This panel closes a mower's right flank between a frame rail and the body side, and holds a headlamp. Points are (outboard of the centre plane, aft of the frame's datum, above ground), in mm.

- Rail, 30 mm thick, axis through (168, -460, 373), (231, -343, 514), (280, -22, 596), (290, 365, 616).
- Body side: 345 outboard. An upright sheet in that plane is joined for good under this panel's outer edge.
- Corner plate below, top edge from (242, -462, 378) to (345, -391, 374).
- Fixed tower behind, its front face 366 aft.
- M6 screws seat on it at (217, -448, 399), (291, -189, 547), (317, 32, 590), (322, 338, 600).
- Lamp body 50 x 16, facing ahead. On the front face, outboard and up from (248.5, -336, 508.6): lamp centre (27, -70), turned 69°; M5 guard screws (-18.5, -126), (4.5, -159), (78.5, -16), (15.5, -15).
- Rain, branches, a leaning knee.
- 400 a year.

The rail bends twice and the body side is flat, so the surface between them can be made of flat facets. Four are enough: a front face for the lamp, a small triangular cheek below it, and two long faces along the flank. Three straight bends join them, so one laser-cut blank and a press brake make the panel. A pressed shape would need a die that 400 a year can't repay.

I use 1.5 mm DC01, which folds to a 1.5 mm inside radius; the folds stiffen the panel between its screws.

Along the rear run, the inner edge keeps 4 to 7 mm from the rail, and the lower edge stays 3 mm above the corner plate, so the panel lifts off without scraping paint. The front face leans back, so a lamp set flat in it would aim 44° above level, over the ground that it should light. So the lamp sits on a tongue that is cut from the face and folded 50° inward, with short segments of punch and die. There it aims ahead and 5.5° down, and the middle of its beam meets level ground 4.8 m away. Its opening in the tongue is 50.6 x 16.6 mm, and its axis crosses the face at the brief's lamp centre. The lamp goes in from the front, through the window that the tongue leaves. Beside that window 20 mm of sheet is left toward the rail, and the guard's flange bridges it. Rain that passes the guard drips off the tongue into the engine bay, which its vents leave open to rain anyway.

The guard keeps its screws and flange, but I ask its designer for three changes. Its slots must lean 50°, along the beam: cut square, 3.6 mm wide in a 2 mm wall, they would pass only 1.2 mm of it. Its outboard wall must stand 8 mm farther out at the lower end, clear of the lowest diode's light. And it needs ribs that press the lamp onto the tongue. The wiring's designer is asked to bring the lamp's lead to (270, -326, 461).

The guard gets four 5.5 mm holes and the frame screws four of 6.6 mm, all cut in the flat. Powder coating follows.

CAD program (build123d, mm):

```python
"""Right shoulder. It is drawn as the left one, with x outboard, y aft and z up, then mirrored: in the result, outboard is -x."""

import functools
import math
from build123d import *

CLEAR = {3: 3.2, 4: 4.5, 5: 5.5, 6: 6.6, 8: 9, 10: 11, 12: 13.5}
SEAM = 0.05  # fit-up gap of a welded edge
BODY_X = 345
SKIN = 1.5
HOOP_Y = -460
HOOP_Z = 373
RAIL_D = 30
TOWER_Y = 366
RAIL = [(168, HOOP_Y, HOOP_Z), (231, -343, 514), (280, -22, 596), (290, TOWER_Y - 0.9, 616)]
TAB_W = 30
TAB_T = 6
TAB_HOLE = 22
PEAK, CHIN, CHEEK = (BODY_X, -333, 497), (242, -462, 381), (BODY_X, -391, 377)
BROW, CREST, HEEL = (248.5, -336, 508.6), (BODY_X, -52, 581), (BODY_X, TOWER_Y - 2, 596)
SHOULDER_TABS = [(0, 0.21), (1, 0.49), (2, 0.14), (2, 0.93)]  # run of the rail, and how far along it
LAMP_SCREWS = [(-18.5, -126), (4.5, -159), (78.5, -16), (15.5, -15)]  # on the lamp facet, from the brow
LAMP_AT = (27, -70)  # where the lamp's axis crosses that facet
LAMP_ANGLE = 69
LAMP_L = 50
LAMP_W = 16
LAMP_TIP = 50  # the facet leans back, so the lamp sits on a tongue that is folded in by this angle
LAMP_FOLD = -22  # the tongue's fold, on the lamp facet
LAMP_TONGUE = [(1, -60), (31, -60), (54, -3), (54, 0), (24, 0), (24, -3)]  # from the fold
LAMP_WINDOW = [(-1, -83), (8, -112), (28, -112), (57, -19), (22, -19)]  # on the lamp facet: the tongue is cut from it, and the light leaves through it


def across(point):
    """The same point or direction on the other side."""
    x, y, z = point
    return Vector(-x, y, z)


def seat(at, way, x_dir=None):
    """The place of a piece whose z points along way."""
    return Location(Plane(origin=Vector(*at), x_dir=x_dir, z_dir=Vector(*way)))


def facet(a, b, c):
    """The plane of three points that run anticlockwise seen from outside: its origin is a, and x points to b."""
    a, b, c = Vector(a), Vector(b), Vector(c)
    return Plane(origin=a, x_dir=b - a, z_dir=(b - a).cross(c - a))


def on(plane, u, v, w=0):
    return plane.origin + plane.x_dir * u + plane.y_dir * v + plane.z_dir * w


def height(plane, x, y, depth=0):
    """The z of a plane, or of the face that lies depth behind it."""
    n, o = plane.z_dir, plane.origin
    return o.Z - (n.X * (x - o.X) + n.Y * (y - o.Y) + depth) / n.Z


def folded(facets, bends, thickness, radius):
    """Bent sheet. Facets are its outside faces, anticlockwise seen from outside; bends are pairs of them, with their own inner radius if it differs."""
    corners = [[Vector(p) for p in points] for points in facets]
    normals = [sum((a.cross(b) for a, b in zip(c, c[1:] + c[:1])), Vector()).normalized() for c in corners]
    flats, folds, solids = list(corners), [], []
    for i, j, *own in bends:
        root = min(corners[j], key=lambda p: abs((p - corners[i][0]).dot(normals[i])))
        axis, angle = normals[i].cross(normals[j]).normalized(), normals[i].get_angle(normals[j])
        ways = [axis.cross(normals[k]) for k in (i, j)]
        ways = [w if sum((p - root).dot(w) for p in corners[k]) > 0 else -w for w, k in zip(ways, (i, j))]
        outer = (own[0] if own else radius) + thickness if ways[1].dot(normals[i]) < 0 else -(own[0] if own else radius)
        starts = [root + w * abs(outer) * math.tan(math.radians(angle / 2)) for w in ways]
        for k, start, way in zip((i, j), starts, ways):  # each facet gives up its share of the bend
            kept = []
            for a, b in zip(flats[k], flats[k][1:] + flats[k][:1]):
                da, db = (a - start).dot(way), (b - start).dot(way)
                kept += [a] * (da >= 0) + ([a + (b - a) * (da / (da - db))] if da * db < 0 else [])
            flats[k] = kept
        folds.append((i, j, starts, ways, axis, angle, outer))
    for i, j, starts, ways, axis, angle, outer in folds:
        spans = [[(p - start).dot(axis) for p in flats[k] if abs((p - start).dot(way)) < 1e-4] for k, start, way in zip((i, j), starts, ways)]
        a, b = starts[0] + axis * max(map(min, spans)), starts[0] + axis * min(map(max, spans))
        section = Face(Wire.make_polygon([a, b, b - normals[i] * thickness, a - normals[i] * thickness]))
        solids.append(Solid.revolve(section, angle, Axis(a - normals[i] * outer, axis)))
    solids += [Solid.extrude(Face(Wire.make_polygon(flat)), -normal * thickness) for flat, normal in zip(flats, normals)]
    return solids[0].fuse(*solids[1:], tol=1e-4).clean()


def bore(diameter, at, way, depth):
    add(Solid.make_cylinder(diameter / 2, depth, Plane(origin=Vector(*at), z_dir=Vector(*way))), mode=Mode.SUBTRACT)


def tab_screws(tabs, sheet):
    """Places of the screws that hold a sheet on these tabs, and on their copies."""
    spots = [(on(tab, TAB_HOLE, 0, TAB_T + sheet), tab.z_dir) for tab in tabs]
    return [seat(at, way) for at, way in spots] + [seat(across(at), across(way)) for at, way in spots]


LAMP_PLANE = facet(BROW, PEAK, Vector(BROW) * 2 - Vector(CHIN))
LAMP_SEAT = Plane(origin=on(LAMP_PLANE, 0, LAMP_FOLD), x_dir=LAMP_PLANE.x_dir, z_dir=LAMP_PLANE.z_dir.rotate(Axis((0, 0, 0), LAMP_PLANE.x_dir), LAMP_TIP))  # the tongue's outside
FLANK_PLANE = facet(BROW, PEAK, CREST)
NAPE = (RAIL[2][0] + 18, -35, height(FLANK_PLANE, RAIL[2][0] + 18, -35))
BACK_PLANE = facet(NAPE, CREST, HEEL)


def shoulder_tab(run, share):
    """The plane of a tab that lies under a facet of the shoulder and butts against the rail."""
    plane, a, b = (LAMP_PLANE, FLANK_PLANE, BACK_PLANE)[run], Vector(RAIL[run]), Vector(RAIL[run + 1])
    spot, normal = a + (b - a) * share, plane.z_dir
    out = (b - a).cross(normal).normalized()
    rise = (spot - plane.origin).dot(normal)
    off = max(abs(rise + SKIN + TAB_T / 2) - TAB_T / 2 - abs((b - a).normalized().dot(normal)) * TAB_W / 2, 0)
    return Plane(origin=spot + out * (math.sqrt((RAIL_D / 2) ** 2 - off**2) + SEAM) - normal * (rise + SKIN + TAB_T), x_dir=out, z_dir=normal)


RAIL_TABS = [shoulder_tab(*tab) for tab in SHOULDER_TABS]
SHOULDER_SCREWS = tab_screws(RAIL_TABS, SKIN)


@functools.cache
def make_left_shoulder():
    tail = (RAIL[3][0] + 19, HEEL[1], height(BACK_PLANE, RAIL[3][0] + 19, HEEL[1]))
    facets = [[on(LAMP_PLANE, -44, -171), CHIN, PEAK, BROW], [CHIN, CHEEK, PEAK], [BROW, PEAK, CREST, NAPE], [NAPE, CREST, HEEL, tail]]
    with BuildPart() as shoulder:
        add(folded(facets, [(0, 1), (0, 2), (2, 3)], SKIN, SKIN))
        with BuildSketch(LAMP_PLANE) as face:
            Polygon(*LAMP_WINDOW, align=None)
            fillet(face.vertices(), 2)
            with Locations(*LAMP_SCREWS):
                Circle(CLEAR[5] / 2)
        extrude(amount=-SKIN, mode=Mode.SUBTRACT)
        left, right = LAMP_TONGUE[4][0], LAMP_TONGUE[3][0]
        root = [on(LAMP_PLANE, u, LAMP_FOLD + v) for u, v in ((left, 0), (right, 0), (right, 8), (left, 8))]  # the tongue runs on into the facet
        add(folded([root, [on(LAMP_SEAT, *p) for p in LAMP_TONGUE]], [(0, 1)], SKIN, SKIN))
        with BuildSketch(LAMP_SEAT):
            with Locations((LAMP_AT[0], (LAMP_AT[1] - LAMP_FOLD) * math.cos(math.radians(LAMP_TIP)))):
                SlotOverall(LAMP_L + 0.6, LAMP_W + 0.6, rotation=LAMP_ANGLE)
        extrude(amount=-SKIN, mode=Mode.SUBTRACT)
        for screw in map(Plane, SHOULDER_SCREWS[: len(RAIL_TABS)]):
            bore(CLEAR[6], screw.origin, -screw.z_dir, SKIN)
    return shoulder.part


part = make_left_shoulder()

with BuildPart() as other:
    add(part.mirror(Plane.YZ))

result = other.part
```
